Please design the pin that joins an air cylinder's rod to the lever of a clamp. The rod ends in a tongue 10 mm thick. The lever has a 4 mm plate on each side of it, and the plates' outer faces are 18.5 mm apart. All three holes are 6 mm, with a 0.3 mm chamfer at each mouth.

The cylinder pushes with 295 N at 6 bar and 407 N at the relief pressure of 8.3 bar. The joint rocks through 32° on each stroke, for at least 500,000 cycles, with grease put in at assembly. A fitter must be able to take the pin out with hand tools to change the cylinder. It must not drift out sideways. Chips and coolant are present. 2,000 a year.

Strength hardly matters: 407 N over two sections of 27.8 mm² is 7 MPa in shear. Wear over half a million strokes decides, so the pin is turned from 16MnCr5, case hardened and ground to 5.95 mm, 0.05 mm under its holes.

One end has a domed head, 10 mm across and 1.8 mm high. The other has a groove 4 mm in diameter and 0.75 mm wide for a standard E-clip, which comes off with a screwdriver. From head to groove is 18.75 mm, so the plates have 0.25 mm of play and are not pinched onto the tongue.

Beyond the groove 1.8 mm of shank backs the clip, with a 0.5 mm chamfer to find the holes. A 0.2 mm radius joins shank and head. It clears the 0.3 mm chamfer of the lever's hole, so the head seats flat on the plate. A 0.5 mm radius would be too large: with the shank against the hole's wall, the head would ride on the radius 0.2 mm off the plate, and only 0.05 mm of the play would be left.

CAD program (OpenSCAD, mm):

```openscad
// Rod pin.

$fn = 96;

TOGGLE_T = 4;
SIDE_PLAY = 0.25;
RIVET_HEAD_D = 10;
RIVET_HEAD_H = 1.8;
RIVET_RIM = 0.5;
PIN_D = 6;
FIT = 0.05;  // running clearance, taken off each shaft
CHAMFER = 0.5;
ROOT_R = 0.2;  // clears the 0.3 mm chamfer of the lever's hole, so that the head seats
TONGUE_T = 10;
TAIL_IN = TONGUE_T / 2 + SIDE_PLAY;
TAIL_OUT = TAIL_IN + TOGGLE_T;
CLIP_GROOVE_D = 4;
CLIP_GROOVE_W = 0.75;
PIN_END = 1.8;
PIN_GRIP = 2 * TAIL_OUT + SIDE_PLAY;

// Radius of the arc that rises so far over a chord.
function bow(chord, rise) = chord ^ 2 / (8 * rise) + rise / 2;

// Points of an arc about a centre, from one angle to another.
function arc(centre, r, from, to, steps) =
    [for (i = [0:steps]) let (a = from + (to - from) * i / steps)
        centre + r * [cos(a), sin(a)]];

// Profile of a head that bears on z = 0.
function domed_head(d = RIVET_HEAD_D) =
    let (r = bow(d, RIVET_HEAD_H - RIVET_RIM))
    [
        each arc([0, RIVET_HEAD_H - r], r, 90, acos(d / 2 / r), 24),
        [d / 2, 0]
    ];

d = PIN_D - FIT;
groove_end = -PIN_GRIP - CLIP_GROOVE_W;
tip = groove_end - PIN_END;

rotate_extrude()
    polygon([
        each domed_head(),
        each arc([d / 2 + ROOT_R, -ROOT_R], ROOT_R, 90, 180, 12),
        [d / 2, -PIN_GRIP],
        [CLIP_GROOVE_D / 2, -PIN_GRIP],
        [CLIP_GROOVE_D / 2, groove_end],
        [d / 2, groove_end],
        [d / 2, tip + CHAMFER],
        [d / 2 - CHAMFER, tip],
        [0, tip]
    ]);
```
